The front castors of a 63 kg indoor delivery robot hang below its chassis deck, and something has to bridge the space between. We need two per robot, 6,000 a year.

Take the deck's underside as the datum. The deck is 6 mm steel and can be drilled. The castor's mounting plate, 60 × 60 × 8 steel, lies with its top face 50 mm below the datum and can be tapped. The castor wheel's axle is 112.5 mm below the datum.

Each front castor carries 125 N standing with full lockers. When it strikes a door sill, allow 400 N fore and aft at the axle. The joint must not open or work loose. Keep the plan within 70 × 70 mm.

A solid block does this with no welding and no thin walls: 6061-T6 flat bar, 40 × 50 mm in section, sawn to 60 mm. The 50 mm height is the bar's own drawn size, so the saw cuts fall on the free ends and the castor's height doesn't depend on them.

Two 6.6 mm holes run right through for long M6 screws, which clamp deck, block and plate together. They lie 15 mm apart on one line across the robot. A blow at the sill therefore tips the block about its front or rear edge, 30 mm from the screws. At the deck that is 400 N × 112.5 mm = 45 N m, or 750 N a screw, well within what a tightened M6 holds. This is why the 60 mm length runs fore and aft.

CAD program (build123d, mm):

```python
"""Caster riser. The origin is the block's middle: the deck's underside lies at z = 25, and y runs fore and aft."""

from build123d import *

CASTER_PLATE_W = 60
CASTER_BOLT_X = 7.5
RISER_W, RISER_H = 40, 50
Z = Vector(0, 0, 1)
CUT = Mode.SUBTRACT
CLEAR = {3: 3.4, 4: 4.5, 5: 5.5, 6: 6.6, 8: 9}  # ISO 273 medium


def seat(at, way):
    return Location(Plane(origin=at, z_dir=way))


def grid(xs, ys, zs):
    return [(x, y, z) for x in xs for y in ys for z in zs]


def both(size, middle=0):
    return (middle - size, middle + size)


def pad(xs, ys, zs, mode=Mode.ADD):
    with Locations(tuple(sum(span) / 2 for span in (xs, ys, zs))):
        Box(*(abs(span[1] - span[0]) for span in (xs, ys, zs)), mode=mode)


def rods(points, way, d, length, start=0, end_d=None, mode=Mode.ADD):
    """Cylinders or cones from each point along way."""
    foot = (Align.CENTER, Align.CENTER, Align.MIN)
    with Locations(*(seat(Vector(point) + way * start, way) for point in points)):
        if end_d is None:
            Cylinder(d / 2, length, align=foot, mode=mode)
        else:
            Cone(d / 2, end_d / 2, length, align=foot, mode=mode)


def holes(points, way, d, depth, start=0, end_d=None):
    rods(points, way, d, depth, start, end_d, CUT)


with BuildPart() as block:
    pad(both(RISER_W / 2), both(CASTER_PLATE_W / 2), both(RISER_H / 2))
    holes(grid(both(CASTER_BOLT_X), [0], [RISER_H / 2]), -Z, CLEAR[6], RISER_H)

result = block.part
```
